- Job: one of two trunnions on which a small camera case tilts by hand and stays put.
- Datum: the case's side face, measured outward along the peg's axis.
- Case: a 5.3 mm bore through a 4 mm wall inward of the datum. The peg must stay fast in it.
- Supporting arm: from 0.3 to 4.5 mm outward, with a 6.5 mm eye. The peg goes in through this eye from outside, after the case is in place.
- Friction comes from an O-ring, 4 mm bore and 1.5 mm cord, squeezed by a fifth inside the eye.
- Load: a 3 N knock, at worst all on one peg.
- Storage up to 50 °C.
- 600 a year.

A head 6.2 mm across turns in the 6.5 mm eye, and a 5 mm shank, 4 mm long, is glued into the case. The step between them seats on the case's side, so the depth needs no measuring. The head is 4.8 mm long and ends 0.3 mm outside the arm.

The ring sits in a groove centred 2.7 mm out, well inside the eye. Its 4.1 mm floor leaves 1.2 mm for the 1.5 mm cord: a fifth of squeeze.

With 3 N at the ring, 2.7 mm out, the moment is 8 N mm. Even on the groove's core, 6.8 mm³, that is about 1 MPa.

PETG is printed solid and upright, head down, so that the peg comes out round. The groove flank nearer the shank slopes, because it overhangs in that position. Both ends are chamfered by 0.4 mm.

The part in CadQuery (millimetres):

```python
"""Pivot peg."""

import cadquery as cq

LEAD_IN = 0.4
ARM_Y = 18.8
ARM_T = 4.2
CAM_W = 37
PEG_D = 6.2
PEG_SHANK_D = 5
PEG_SHANK_L = 4
RING_CORD = 1.5
RING_SEAT_D = 4.1
RING_Z = 2.7

# The pegs are pieces of their own, since the bracket would crack if it were spread over them
length = ARM_Y + ARM_T - CAM_W / 2 + 0.3
low, high = (RING_Z + side * (RING_CORD + 0.1) / 2 for side in (-1, 1))
shank = cq.Workplane("XY").circle(PEG_SHANK_D / 2).extrude(-PEG_SHANK_L)
peg = (
    cq.Workplane("XY")
    .circle(PEG_D / 2)
    .extrude(length)
    .union(shank)
    .faces("<Z or >Z")
    .edges()
    .chamfer(LEAD_IN)
)

# ring groove
groove = (
    cq.Workplane("XZ")
    .polyline([(RING_SEAT_D / 2, low), (PEG_D / 2, low - 0.9), (PEG_D / 2, high), (RING_SEAT_D / 2, high)])
    .close()
    .revolve(360, (0, 0, 0), (0, 1, 0))
)

result = peg.cut(groove)
```
